The lower half of a 230 V portable heater's housing (4,000 a year) works among oil and swarf at 40 °C, with no live part within reach. In millimetres from the bench and the hot plate's axis, y to the rear: 15 high feet at (±100, -100) and (±95, 112); circuit boards at height 26; a 92 square fan at (0, -100), face at 26, blowing toward a heat sink 64 wide from y = -34; the upper shell at 57; side panels and handle between 39.5 and 74.5 on flanks and rear. The coil unit rests at 73.8 on three points at radius 103 (front ±60° and rear) and four at radius 163 (front ±30° and ±150°), any of which may carry 196 N, and lifting pulls the handle rearward with 194 N against four points at (±200, 62) and (±149, 144).

One piece has to be floor, frame and guard, so at 4,000 a year I mould it in flame-retardant PA6-GF30. Posts, bosses and ribs all stand along the draw, and the 3 mm outer wall leans 4° to leave the mould.

Seven posts, 8 mm across at the top, carry the coil unit. They are cored from below to a wall of about 2.2 mm, which avoids thick sections. With all the load on one, the stress is 196 / 44 mm² = 4.5 MPa. Ribs 5 mm high lead from the posts to the feet.

At the handle's four points, screw wells rise into it, to height 69. Carrying then loads them in shear, 194 / 4 = 49 N each if shared evenly.

The intake is four rings of slots 3.6 mm wide, which keep fingers off the fan. A baffle from the floor almost to the coil unit narrows to 64 mm, so the air meets the heat sink instead of spreading round it.

CAD program (CadQuery, mm):

```python
"""Lower shell."""

import math
import cadquery as cq

SEAM_Z = 57
WALL = 3
DRAFT, RIB_DRAFT = 1, 0.6
SHELL_DRAFT = 4
FLANK_R = 390
FLANK_CENTRE = (161, 106)  # of the left flank
REAR_Y = 191
CORNER_R = 226
CORNER_BLEND = 24
NOSE_R = 237
NOSE_BLEND = 20
CREASE_BLEND = 6
CROWN = [(177, 40), (205, 33.5), (236, 17.5)]  # radius, height
BASE_Z, BASE_R = 15, 168  # flat underside
FLOOR_Z = BASE_Z + WALL
BAND_H = 17.5
PLAY = 0.15
SEAM_GAP = 0.5
LIP_H, LIP_T = 3, 1.3
SHRINK_PLAY = 0.5  # a side, where two large mouldings nest: they may shrink 0.2 % apart
RIB_T, RIB_TIP, ROOT_R = 2, 1.5, 0.75
FLOOR_RIB_H, CROSS_RIBS, LONG_RIB = 5, [(150, -5), (140, 55)], (35, 155)  # the right ends of the floor's grid
PLATE_D = 352
SEAT_R = PLATE_D / 2 + 0.8
PANEL_TO = 41.8
PANEL_END_R = 6
TONGUE_R = 383.6
TONGUE_H = 20.5
PANEL_RIB_ANGLES, GUARD_RIB_ANGLES = (26, 34, 39), (14, 21)
PANEL_RIB_H, PANEL_RIB_L = 15.5, 9
GUARD_L, GUARD_T, GUARD_BEHIND = 102, 1, 13.5  # keeps swarf and wire that pass the vents from the live boards
GUARD_H = 19
OPENING_X = 106
GRIP_ROUND = 13
BODY_SCREWS = [(0, 174), *[(s * x, y) for x, y in ((74, -184), (165, -78)) for s in (-1, 1)]]
WING_SCREWS = [(s * x, y) for x, y in ((200, 62), (149, 144)) for s in (-1, 1)]  # through the handle
WELLS, WELL_D = [(BODY_SCREWS, 75), (WING_SCREWS, 69)], 9  # with the height at which well and boss meet
SHELL_PILOT_D = 3.35
SHELL_HOLE = 4.6
SMALL_PILOT_D = 2.35  # for the 2.9 tapping screws of boards and handle
POST_D, POST_CORE_D, POST_DRAFT, POST_PILOT = 8, 4.5, 2, (2.8, 10)  # under the coil unit
FEET = [(s * x, y) for x, y in ((100, -100), (95, 112)) for s in (-1, 1)]
FOOT_BOSS_D, FOOT_PILOT = 10, (3.8, 13)
CARRIER_Z = 75
RING_R, RING_POST_ANGLES = 103, (-60, 60, 180)  # the carrier's ring between the windings, and its screws from the nose
EAR_R, EAR_ANGLES = 163, (30, 150)  # either side of the nose
SCREEN_T = 1.21
SCREEN_Z = CARRIER_Z - SCREEN_T
FAN_AT, FAN_Z = (0, -100), 26  # its intake face
FAN_S = 92
FAN_P = 82.5
FAN_BORE = 88.2
FAN_SCREWS = [(FAN_AT[0] + s * FAN_P / 2, FAN_AT[1] + t * FAN_P / 2) for s in (-1, 1) for t in (-1, 1)]
FAN_SCREW_HOLE = 5.3
GRILLE_RS, GRILLE_SLOT = (22.5, 28.5, 34.5, 40.5), 3.6
BAFFLE_HALF, BAFFLE_END_Y, BAFFLE_T, BAFFLE_R = 52, -38, 3.2, 6
SINK_W = 64
BOARD_Z = 26
BOARD_BOSS_D = 6.4
POWER_SCREWS = [(-154, -56), (-104, -56), (-146, 63), (-135, 85), (-51, -21), (-58, 85), (50, -29), (50, 28), (50, 85)]
BOARD_RESTS, BOARD_REST_L = [(-176, 7.5), (-176, 32.5)], 14  # ribs under the coil terminals
FILTER_SCREWS = [(x, y) for x in (67, 135) for y in (-30, 77)]


def sin(angle):
    return math.sin(math.radians(angle))


def cos(angle):
    return math.cos(math.radians(angle))


def tan(angle):
    return math.tan(math.radians(angle))


def either_side(radius, angles):
    """Points about the plate's axis, at each angle to the left and the right of the nose."""
    return [(s * radius * sin(a), -radius * cos(a)) for a in angles for s in (-1, 1)]


def mirrored(points):
    """A half outline, continued through its mirror image in x."""
    return [*points, *[(-x, y) for x, y in reversed(points)]]


def flank(angle, side=-1):
    """The tangent plane of the left (-1) or right flank at the seam: y up, z outward."""
    x, y = FLANK_CENTRE[0] - FLANK_R * cos(angle), FLANK_CENTRE[1] - FLANK_R * sin(angle)
    return cq.Plane((-side * x, y, SEAM_Z), (sin(angle), side * cos(angle), 0), (side * cos(angle), -sin(angle), 0))


RING_POSTS = [(RING_R * sin(a), -RING_R * cos(a)) for a in RING_POST_ANGLES]
EAR_POSTS = either_side(EAR_R, EAR_ANGLES)


def at_level(part, z):
    """The edges that lie at this height."""
    return [e for e in part.edges().vals() if all(abs(e.positionAt(t).z - z) < 0.01 for t in (0, 0.5, 1))]


def slab(start, end):
    """All the room between two heights."""
    return cq.Workplane(origin=(0, 0, start)).box(2 * FLANK_R, 2 * FLANK_R, end - start, centered=(True, True, False))


def pins(points, d, start, end, draft=RIB_DRAFT):
    """Drafted round bosses or core pins, d across at the height start, narrowing toward end (widening, with a negative draft)."""
    way, length = math.copysign(1, end - start), abs(end - start)
    cones = [
        cq.Solid.makeCone(d / 2, d / 2 - length * tan(draft), length, cq.Vector(x, y, start), cq.Vector(0, 0, way))
        for x, y in points
    ]
    return cq.Workplane(obj=cq.Compound.makeCompound(cones))


def holes(points, d, top, depth):
    """Straight holes, down from the height top."""
    return cq.Workplane(origin=(0, 0, top)).pushPoints(points).circle(d / 2).extrude(-depth)


def ring(inner, outer, start, end, draft=DRAFT):
    """A drafted ring about z with these radii at the height start, thinner toward end."""
    lean = abs(end - start) * tan(draft)
    return (
        cq.Workplane("XZ")
        .polyline([(inner, start), (outer, start), (outer - lean, end), (inner + lean, end)])
        .close()
        .revolve(360, (0, 0, 0), (0, 1, 0))
    )


def half_lens(inset):
    """Half of the housing's body, made smaller by inset. It stands on the seam and runs on a little past it."""
    past = 2 * LIP_H
    grow = past * tan(SHELL_DRAFT) - inset
    corner = CORNER_R + grow
    rear_corners = (
        cq.Workplane()
        .moveTo(corner, 0)
        .threePointArc((0, corner), (-corner, 0))
        .lineTo(-FLANK_R, 0)
        .lineTo(-FLANK_R, -FLANK_R)
        .lineTo(FLANK_R, -FLANK_R)
        .lineTo(FLANK_R, 0)
        .close()
    )
    plan = cq.Sketch().push([(0, REAR_Y - FLANK_R)]).circle(FLANK_R + grow).reset()
    for s in (-1, 1):
        plan = plan.push([(s * FLANK_CENTRE[0], FLANK_CENTRE[1])]).circle(FLANK_R + grow, mode="i").reset()
    plan = plan.face(rear_corners.val(), mode="i").vertices("not <Y").fillet(CORNER_BLEND + grow).reset()
    body = cq.Workplane(origin=(0, 0, -past)).placeSketch(plan).extrude(SEAM_Z, taper=SHELL_DRAFT)

    outline = (
        cq.Workplane()
        .moveTo(*CROWN[0])
        .threePointArc(CROWN[1], CROWN[2])
        .lineTo(NOSE_R + 2 * past * tan(SHELL_DRAFT), -2 * past)
        .lineTo(-past, -2 * past)
        .lineTo(-past, CROWN[0][1])
        .close()
    )
    nose = cq.selectors.NearestToPointSelector((*CROWN[-1], 0))
    lens = cq.Sketch().face(outline.val()).vertices(nose).fillet(NOSE_BLEND).reset()
    if inset:
        lens = cq.Sketch().face(lens.wires().val().offset2D(-inset, "intersection")[0])
    lens = lens.push([(FLANK_R, 0)]).rect(2 * FLANK_R, 2 * FLANK_R, mode="i").reset()
    # the outer skin's revolve starts at a flank, that of the inset forms at the nose
    start = cq.Plane((0, 0, 0), (0, -1, 0), (-1, 0, 0)) if inset else cq.Plane((0, 0, 0), (-1, 0, 0), (0, 1, 0))
    form = body.intersect(cq.Workplane(start).placeSketch(lens).revolve(360, (0, 0, 0), (0, 1, 0)))

    # the blend runs from a rear corner all along the crease
    rear_corner = cq.Vertex.makeVertex(-CORNER_R, CORNER_R / 2, SEAM_Z)
    crease = min(form.edges().vals(), key=lambda e: e.distance(rear_corner))
    return form.newObject([crease]).fillet(CREASE_BLEND - inset)


def shell_form(side, inset=0):
    """The solid of the upper (1) or lower (-1) shell, made smaller by inset."""
    form = half_lens(inset).translate((0, 0, SEAM_Z))
    if side < 0:
        form = form.mirror("XY", (0, 0, SEAM_Z))
        form = form.union(pins([(0, 0)], 2 * BASE_R - inset, BASE_Z + inset, BASE_Z + inset + WALL, -60))
    return form


def band_end(edge, middle, radius):
    """The outline of the band's end, at x = edge above and below and x = middle at the seam."""
    points = [(-40, -BAND_H), (edge, -BAND_H), (middle, 0), (edge, BAND_H), (-40, BAND_H)]
    return cq.Sketch().face(cq.Wire.makePolygon(points, close=True)).vertices(">>X[1]").fillet(radius).reset()


def band_room():
    """What side panels and handle take out of the shells' walls."""
    nose_end = (
        cq.Workplane(flank(PANEL_TO))
        .workplane(offset=10)
        .placeSketch(band_end(0, 0.4, PANEL_END_R))
        .extrude(-24)
    )
    rear_end = (
        cq.Workplane("XZ", origin=(SHRINK_PLAY / 2 - OPENING_X, REAR_Y, SEAM_Z))
        .placeSketch(band_end(-0.3, 0, GRIP_ROUND))
        .extrude(50)
    )
    between = cq.Workplane(origin=(-OPENING_X - 30 - CORNER_R, flank(PANEL_TO).origin.y + 16, SEAM_Z)).box(
        CORNER_R, FLANK_R, 2 * BAND_H, centered=(False, False, True)
    )
    return nose_end.union(rear_end).union(between).mirror("YZ", (0, 0, 0), union=True)


def wall_rib(at, out, start, length, width, below, height):
    """A drafted rib that runs outward from start. Its top has this length and width and lies this far below the seam."""
    grown = height * tan(RIB_DRAFT)
    return (
        cq.Workplane(cq.Plane(at, out, (0, 0, 1)))
        .workplane(offset=-below - height)
        .center(start + length / 2, 0)
        .rect(length + 2 * grown, width + 2 * grown)
        .extrude(height, taper=RIB_DRAFT)
    )


def panel_ribs():
    """Ribs on the wall, notched for the side panels' tongues and, behind the vents, for the guards."""
    ribs = cq.Workplane()
    for height, length in ((PANEL_RIB_H, PANEL_RIB_L), (TONGUE_H + 1, PANEL_RIB_L + WALL + 1)):
        grown = (height - PANEL_RIB_H) * tan(RIB_DRAFT)
        start = TONGUE_R - FLANK_R - SEAM_GAP / 2 - PANEL_RIB_L - grown
        for at in [flank(a, s) for a in PANEL_RIB_ANGLES + GUARD_RIB_ANGLES for s in (-1, 1)]:
            ribs = ribs.union(
                wall_rib(at.origin, at.zDir, start, length, RIB_TIP + 2 * grown, height, SEAM_Z - BASE_Z - height)
            )
    for s in (-1, 1):
        at = flank(sum(GUARD_RIB_ANGLES) / 2, s)
        guard = (
            cq.Workplane(cq.Plane(at.origin, at.zDir, (0, 0, 1)))
            .workplane(offset=-GUARD_H)
            .center(GUARD_T / 2 - GUARD_BEHIND, 0)
            .rect(GUARD_T + PLAY, GUARD_L)
            .extrude(GUARD_H, taper=-DRAFT)
        )
        ribs = ribs.cut(guard)
    return ribs


def boss_ribs():
    """Ribs that tie the screw bosses and wells to the wall. Those at the handle's wings bear on it, so that the screws hold it without play."""
    ribs = cq.Workplane()
    for points, below in ((BODY_SCREWS, TONGUE_H + 1), (WING_SCREWS, BAND_H - PLAY)):
        for x, y in points:
            ribs = ribs.union(wall_rib((x, y, SEAM_Z), (x, y, 0), SHELL_PILOT_D, 25, RIB_TIP, below, 20))
    return ribs


def floor_fittings():
    """Posts, bosses, ribs and the air baffle that stand on the lower shell's floor."""
    fan_x, fan_y = FAN_AT
    throat = (SINK_W / 2 + BAFFLE_T / 2, BAFFLE_END_Y)
    path = cq.Wire.makePolygon(
        mirrored([throat, (BAFFLE_HALF, fan_y + BAFFLE_HALF), (BAFFLE_HALF, fan_y - BAFFLE_HALF)])
    )
    baffle = path.fillet(BAFFLE_R, path.Vertices()).offset2D(BAFFLE_T / 2)[0]
    fittings = (
        cq.Workplane(origin=(0, 0, FLOOR_Z))
        .placeSketch(cq.Sketch().face(baffle))
        .extrude(SCREEN_Z - 0.5 - FLOOR_Z, taper=DRAFT)
    )
    # collar between grille and fan
    fittings = fittings.union(ring(FAN_BORE / 2, FAN_BORE / 2 + RIB_T, FLOOR_Z, FAN_Z).translate((fan_x, fan_y, 0)))
    fittings = fittings.union(pins(FAN_SCREWS, WELL_D + 2 * RIB_T, FLOOR_Z, FAN_Z))
    fittings = fittings.union(pins(POWER_SCREWS + FILTER_SCREWS, BOARD_BOSS_D, FLOOR_Z, BOARD_Z))
    fittings = fittings.union(pins(RING_POSTS + EAR_POSTS, POST_D, SCREEN_Z, FLOOR_Z, -POST_DRAFT))
    fittings = fittings.union(pins(FEET, FOOT_BOSS_D, FLOOR_Z, BASE_Z + FOOT_PILOT[1] + RIB_T))
    # ribs carry the posts' load to the feet, and a grid stiffens the floor under the boards
    grid = [mirrored([end]) for end in CROSS_RIBS] + [[(x, CROSS_RIBS[0][1]), (x, y)] for x, y in mirrored([LONG_RIB])]
    for a, b in [*zip(RING_POSTS + RING_POSTS[2:], FEET), *zip(EAR_POSTS, FEET), *zip(RING_POSTS, FEET[2:]), *grid]:
        run = cq.Vector(*b) - cq.Vector(*a)
        fittings = fittings.union(
            cq.Workplane(cq.Plane((*a, FLOOR_Z), run, (0, 0, 1)))
            .center(run.Length / 2, 0)
            .slot2D(run.Length + RIB_T, RIB_T)
            .extrude(FLOOR_RIB_H, taper=DRAFT)
        )
    # a thin disc, sunk in the floor, carries the root fillets
    fittings = fittings.union(cq.Workplane(origin=(0, 0, FLOOR_Z)).circle(SEAT_R).extrude(-WALL / 4))
    roots = sorted(at_level(fittings, FLOOR_Z), key=lambda e: e.Length())[:-1]
    return fittings.newObject(roots).fillet(ROOT_R)


def grille():
    """The fan's intake slots."""
    slots = cq.Sketch()
    for r in reversed(GRILLE_RS):
        slots = slots.circle(r + GRILLE_SLOT / 2).circle(r - GRILLE_SLOT / 2, mode="s")
    for angle in range(0, 180, 45):
        slots = slots.rect(FAN_S, WALL, angle, mode="s")
    return slots


def make_lower_shell():
    mid_wall = shell_form(-1, WALL / 2)  # fittings on the wall end within it
    shell = shell_form(-1).intersect(slab(0, SEAM_Z))
    shell = shell.union(shell_form(1, WALL - LIP_T).intersect(slab(SEAM_Z, SEAM_Z + LIP_H)))  # lip
    shell = shell.cut(shell_form(-1, WALL))
    shell = shell.cut(band_room())
    shell = shell.union(panel_ribs().intersect(mid_wall))
    shell = shell.union(boss_ribs().intersect(mid_wall))
    shell = shell.union(floor_fittings())
    rest_h = BOARD_Z - FLOOR_Z - 1
    grown = rest_h * tan(RIB_DRAFT)
    shell = shell.union(
        cq.Workplane(origin=(0, 0, FLOOR_Z + 1))
        .pushPoints(BOARD_RESTS)
        .slot2D(BOARD_REST_L + 2 * grown, RIB_T + 2 * grown)
        .extrude(rest_h, taper=RIB_DRAFT)
    )
    for points, z in WELLS:  # wells for the shell screws
        shell = shell.union(pins(points, WELL_D + 2 * RIB_T, z, BASE_Z, -RIB_DRAFT).intersect(mid_wall))
        shell = shell.union(pins(points, WELL_D + 2 * RIB_T, z, SEAM_Z, -RIB_DRAFT))
        shell = shell.cut(pins(points, WELL_D, z - WALL, BASE_Z, -RIB_DRAFT))
        shell = shell.cut(holes(points, SHELL_HOLE, z, WALL))
    shell = shell.cut(pins(FAN_SCREWS, WELL_D, BASE_Z, FAN_Z - RIB_T))
    shell = shell.cut(holes(FAN_SCREWS, FAN_SCREW_HOLE, FAN_Z, RIB_T))
    # pilot holes; the posts are cored from below
    shell = shell.cut(pins(POWER_SCREWS + FILTER_SCREWS, SMALL_PILOT_D, BOARD_Z, FLOOR_Z - 0.8))
    shell = shell.cut(pins(RING_POSTS + EAR_POSTS, POST_PILOT[0], SCREEN_Z, SCREEN_Z - POST_PILOT[1]))
    shell = shell.cut(
        pins(RING_POSTS + EAR_POSTS, POST_CORE_D, SCREEN_Z - POST_PILOT[1] - RIB_T, BASE_Z, -POST_DRAFT)
    )
    shell = shell.cut(pins(FEET, FOOT_PILOT[0], BASE_Z, BASE_Z + FOOT_PILOT[1]))
    return shell.cut(cq.Workplane(origin=(*FAN_AT, BASE_Z)).placeSketch(grille()).extrude(WALL))


result = make_lower_shell()
```
